Could you design the soft gripping pad of a robot fingertip? It must hold smooth things from coins to a 65 mm ball, at 3.3 N for long and 8 N at peak, and pass the push on to a touch sensor.

Datum: the tip joint, x to the grip, y across, z to the fingertip. The pad goes over a blade 9.2 mm wide with a round top at z 30.2. The blade's front slopes back 15° through x 0.3, z 22.5. A stiff carrier of the same width, 1.7 mm thick with round ends, z 15.2 to 30.2, is fixed in the pad. Its front face lies 2.5 mm ahead of the blade's, and air must stay between the two except at the sensor.

Behind is a nail, face at x -4, 18.4 mm wide and reaching z 34. Two 1.1 mm leads leave sideways at x 0.35, z 14, and the core ends at z 13 in front; behind x -0.4 it rises to z 14.75, 17.6 mm wide. Dry room, handled daily. 90 a year.

The pad has to give round a coin's edge and still grip a smooth ball, so it is solid nitrile rubber, pressed in a mould. The mould's core forms the whole pocket from the back. The carrier's outline lies within the blade's, so the core draws straight out.

Outside, the pad runs from z 13 to 33.4 and is up to 18.2 mm wide, just inside the nail. Its front is fullest at x 7.8 near z 17 and falls away towards the tip, so the finger can meet a thin object with its end.

Between z 17 and 28 there is about 3 to 4.3 mm of rubber ahead of the carrier: enough to shape itself to the object, while the carrier gathers the push. The pocket has 0.05 mm of play round the blade for glue, and stays 0.8 mm off its sloping face, so the carrier stands on the sensor and nowhere on the blade. A slot across the lower end, up to z 14.8, clears the core's step and lets the leads out on both sides.

The model, in CadQuery:

```python
"""Tip pad."""

from math import cos, radians, sin
import cadquery as cq

NAIL_X = (-8.4, -4)
NAIL_HALF = 9.2
PAD_ROWS = [(13, 7.3, 9.1), (17, 7.8, 9.1), (21, 7.6, 9), (25, 6.4, 8.6), (28, 4.5, 7.6), (30.5, 2, 6.1), (32.3, -0.6, 4.2), (33.4, -2.8, 1.9)]  # z, front, half width
SPADE_HALF, SPADE_TOP = 4.6, 30.2
TOUCH_AT = (0.3, 0, 22.5)
TOUCH_TILT = 15
TOUCH_T = 0.3
PUCK_H = 0.5
CARRIER_Z, CARRIER_HALF, CARRIER_T = (15.2, SPADE_TOP), SPADE_HALF, 1.7  # the plate behind the pad, which brings a touch anywhere on it to the sensor
LEAD_X = 0.35
LEAD_Z = 14


def slab(x, y, z):
    """A block between two values on each axis."""
    return cq.Workplane("XY", origin=(x[0], y[0], z[0])).box(x[1] - x[0], y[1] - y[0], z[1] - z[0], centered=False)


def touch_plane():
    """The spade's sloping face, under the touch sensor."""
    return cq.Plane(origin=TOUCH_AT, xDir=(0, 1, 0), normal=(cos(radians(TOUCH_TILT)), 0, sin(radians(TOUCH_TILT))))


def room(z, half, rise, play=0.05):
    """An upright slot from behind the pad's back to some height over the spade's face."""
    over = cq.Workplane(touch_plane()).workplane(offset=rise).rect(80, 80).extrude(40)
    return (
        cq.Workplane("YZ", origin=(NAIL_X[1] - 1, 0, sum(z) / 2))
        .slot2D(z[1] - z[0] + 2 * play, 2 * (half + play), 90)
        .extrude(12)
        .cut(over)
    )


def pad_body():
    back = NAIL_X[1]
    rows = []
    for z, front, half in PAD_ROWS:
        depth = front - back + 0.4
        row = cq.Face.makePlane(2 * half, 2 * depth, cq.Vector(back - 0.4, 0, z), cq.Vector(0, 0, 1))
        rows.append(row.fillet2D(0.8 * min(depth, half), row.Vertices()).outerWire())
    behind = slab((back - 40, back), (-20, 20), (0, 50))
    return cq.Workplane(obj=cq.Solid.makeLoft(rows)).cut(behind)


def pad_hollow():
    """What the spade, the carrier and the leads take out of the pad's back; over the whole of the spade's face is air."""
    spade = room((6, SPADE_TOP), SPADE_HALF, TOUCH_T + PUCK_H)
    carrier = room(CARRIER_Z, CARRIER_HALF, TOUCH_T + PUCK_H + CARRIER_T)
    leads = slab((NAIL_X[1] - 1, LEAD_X + 0.75), (-NAIL_HALF - 2, NAIL_HALF + 2), (PAD_ROWS[0][0] - 1, LEAD_Z + 0.8))
    return spade.union(carrier).union(leads)


result = pad_body().cut(pad_hollow())
```
